Fifty times a year we need a carrier that holds a lithium pouch cell and, above it, a round control board of 42 mm in a small walking robot. The cell is 31.5 x 20 x 6 mm and weighs 8 g. It lies along x on a 1 mm foam pad of 24 x 16 mm, has leads at one end, may swell by a tenth and may reach 45 °C. The carrier rests on four posts 15.5 mm from the centre: at 90 and 270 degrees they take 1.7 mm screws, and at 30 and 210 degrees they have 2 mm pegs. The board is 0.8 mm thick and has 2.5 mm holes at x = ±6.3, y = ±15.2 mm; two 2 x 6 mm thread-forming screws hold it. Drive housings 11 mm across stand round the carrier, centred 24.6 mm out at 0 degrees and every 60 degrees on. The cell must lift out for replacement.

Low loads, 45 °C and 50 pieces a year suit a filament print in PETG, which stays firm at that heat. It prints flat, with everything rising from the floor.

The pocket is 34 x 21 mm, which leaves the cell room to swell sideways. Its walls are 1 mm thick and stop at 4.2 mm, with a 9 mm gap in each end for the leads and for lifting the cell out. Outside it measures 36 mm, so it passes between the housings at 0 and 180 degrees. Three windows lighten the 0.9 mm floor, and the foam pad bridges two of them and part of the third.

A 1.5 mm wing on each side carries a screw hole and two board posts, and the floor has the holes for the pegs. The posts are 9.4 mm high. The cell's top lies at 7.9 mm, so 1.5 mm remains above it, more than the 0.6 mm that it may swell. Two posts take screws; the other two have pegs that locate the board.

The part in build123d (millimetres):

```python
"""Cell tray."""

from build123d import *

ON_BASE = (Align.CENTER, Align.CENTER, Align.MIN)
LEAD_IN = 0.3
SCREW_L = 6
SCREW_PILOT = 1.6
SCREW_CLEAR = 2.2
BOSS_D = 4.4
PEG_D, PEG_HOLE, PEG_POST_D = 2, 2.5, 3.8
LEG_ANGLES = (30, 90, 150, 210, 270, 330)
TRAY_POST_R = 15.5
CELL_L = 31.5
CELL_W = 20
CELL_PLAY = 0.5
CELL_END_PLAY = 2
TRAY_T = 0.9
TRAY_WALL = 1
TRAY_WALL_H = 4.2
TRAY_EAR_T = 1.5
TRAY_POST_H = 9.4
TRAY_WINDOW, TRAY_WINDOW_PITCH = (8, 11), 10.5
BOARD_T = 0.8
BOARD_FIX = (6.3, 15.2)
LOCK_W = 12
BOARD_SCREWS = [BOARD_FIX, (-BOARD_FIX[0], -BOARD_FIX[1])]
BOARD_PEGS = [(-x, y) for x, y in BOARD_SCREWS]


def around(angles, x, y=0, z=0):
    return [Rot(0, 0, a) * Pos(x, y, z) for a in angles]


TRAY_SCREWS, TRAY_PEGS = around(LEG_ANGLES[1::3], TRAY_POST_R), around(LEG_ANGLES[::3], TRAY_POST_R)


def bore(d, depth, at):
    """Cuts a blind hole with a lead-in, down from each of the places."""
    with Locations(*at):
        CounterSinkHole(d / 2, d / 2 + LEAD_IN, depth, 90)


def peg(height, at):
    """Adds a locating peg with a lead-in on each of the places."""
    with Locations(*at):
        Cylinder(PEG_D / 2, height - LEAD_IN, align=ON_BASE)
        with Locations((0, 0, height - LEAD_IN)):
            Cone(PEG_D / 2, PEG_D / 2 - LEAD_IN, LEAD_IN, align=ON_BASE)


def lifted(places, z):
    return [Pos(0, 0, z) * (p if isinstance(p, Location) else Pos(*p)) for p in places]


room_l, room_w = CELL_L + CELL_PLAY + CELL_END_PLAY, CELL_W + 2 * CELL_PLAY
post_r, wing_r = BOSS_D / 2, BOSS_D / 2 + 0.2
with BuildPart() as tray:
    with BuildSketch():
        RectangleRounded(room_l + 2 * TRAY_WALL, room_w + 2 * TRAY_WALL, 1.5)
    extrude(amount=TRAY_WALL_H)
    with BuildSketch():  # a wing at each side, for the screws and the board's posts
        RectangleRounded(2 * (BOARD_FIX[0] + wing_r), 2 * (BOARD_FIX[1] + wing_r), wing_r)
    extrude(amount=TRAY_EAR_T)
    with BuildSketch(Plane.XY.offset(TRAY_T)):
        RectangleRounded(room_l, room_w, 0.6)
        with GridLocations(room_l, 0, 2, 1):  # ways for the cell's leads, and for lifting it out
            Rectangle(2 * TRAY_WALL + 1, LOCK_W - 3)
    extrude(amount=TRAY_WALL_H, mode=Mode.SUBTRACT)
    with BuildSketch():  # windows lighten the floor
        with GridLocations(TRAY_WINDOW_PITCH, 0, 3, 1):
            RectangleRounded(*TRAY_WINDOW, 1.5)
    extrude(amount=TRAY_T, mode=Mode.SUBTRACT)
    with Locations(*TRAY_SCREWS):
        Hole(SCREW_CLEAR / 2)
    with Locations(*TRAY_PEGS):
        Hole(PEG_HOLE / 2)
    with Locations(*BOARD_SCREWS):
        Cylinder(post_r, TRAY_POST_H, align=ON_BASE)
    bore(SCREW_PILOT, SCREW_L, lifted(BOARD_SCREWS, TRAY_POST_H))
    with Locations(*BOARD_PEGS):
        Cylinder(PEG_POST_D / 2, TRAY_POST_H, align=ON_BASE)
    peg(BOARD_T + 0.6, lifted(BOARD_PEGS, TRAY_POST_H))

result = tray.part
```
